A camera's lens housing swings by ±145° between two cheeks. This shaft is its driven pivot, fitted from outside through one cheek. Distances run outward from the lens axis.

- Lens housing, aluminium: 7.00 mm bore from 15.5 mm to a flat face at 22 mm, where a 90° lead-in opens it to 8.0 mm.
- Cheek: 8.1 mm bore from 22.5 to 25.1 mm, then a ball bearing 8 × 12 × 2.5 from 25.3 to 27.8 mm.
- Drive gear, brass: 7.00 mm bore, 3 mm wide, inner face at 28.3 mm. A cover closes the gear room at 32 mm.
- Sewage fills the gap between housing and cheek; the rooms on both sides must stay dry.
- Loads: 0.7 N m from the gear, up to 120 N across the bearing, 93 N endwise.
- 400 a year.

The shaft goes in from outside, so its diameters step up from the lens outward and drop again only for the gear. I turn the shaft from 303, since its middle stands in sewage.

The inner seat is 7.03 mm, pressed into the housing until the 8 mm journal seats in the bore's lead-in. The gear's seat at the other end is also 7.03 mm. By the interference, either press fit holds several times the 0.7 N m at a friction of 0.1, so there is no key or cross pin to seal.

A journal that ended at the flat face with a 0.1 mm chamfer would have no stop: its end would be 7.81 mm across and enter the 8.0 mm lead-in. The shaft could then go about 0.1 mm too deep, and its collar would drive the bearing against the cheek. So the journal starts at 21.7 mm, with a 0.3 mm chamfer that bears on the lead-in's cone. The chamfer widens from 7.41 to 8.01 mm where the lead-in widens from 7.4 to 8.0 mm, so at these sizes the shaft stops within 0.01 mm of its place. 93 N loads the cone to 13 MPa. Half of any error in the lead-in's width goes into the shaft's depth, so I ask the housing's designer to hold that width to ±0.05 mm.

Between bearing and gear is a collar 9.4 mm wide and 0.5 mm thick. It touches only the bearing's inner ring and sets the gear's place.

Two grooves take 1 mm O-rings, one in the housing's bore and one in the cheek's, so water in the gap reaches neither room. The inner groove leaves the smaller core, 5.5 mm, where 120 N at the bearing gives less than 60 MPa even without the bore's support.

The part in CadQuery (millimetres):

```python
"""Swing shaft."""

import cadquery as cq

FIRM, SNUG = 0.03, 0.01  # interference of a small pin or a bush; of a dowel (m6) or a ball bearing's ring
FINE_W = 3
CHEEK_IN = 22.5
CHEEK_FLOOR = 27.8
SWING_BEARING = (8, 12, 2.5)
TRUNNION_D = 7
FINE_Y = CHEEK_FLOOR + 0.5
LENS_FLAT = 22
LENS_ROOM = (38, 31)
CHAMFER = 0.3


def ring_groove(r, z, cord):
    """Corners of an O-ring groove in a shaft of radius r, centred on z, going toward +z."""
    root, half = r - 0.77 * cord, 0.7 * cord
    return [(r, z - half), (root, z - half), (root, z + half), (r, z + half)]


seat, r = (TRUNNION_D + FIRM) / 2, (SWING_BEARING[0] + SNUG) / 2
bottom, shoulder, top = LENS_ROOM[1] / 2, LENS_FLAT - 0.3, FINE_Y + FINE_W

profile = [
    (0, bottom),
    (seat - CHAMFER, bottom),
    (seat, bottom + CHAMFER),
    *ring_groove(seat, LENS_FLAT - 2.5, 1),
    (seat, shoulder),
    (r - CHAMFER, shoulder),  # this chamfer seats in the housing's lead-in
    (r, shoulder + CHAMFER),
    *ring_groove(r, CHEEK_IN + 1.1, 1),
    (r, CHEEK_FLOOR),
    (r + 0.7, CHEEK_FLOOR),
    (r + 0.7, FINE_Y),
    (seat, FINE_Y),
    (seat, top - CHAMFER),
    (seat - CHAMFER, top),
    (0, top),
]

result = cq.Workplane("XZ").polyline(profile).close().revolve(360, (0, 0, 0), (0, 1, 0))
```
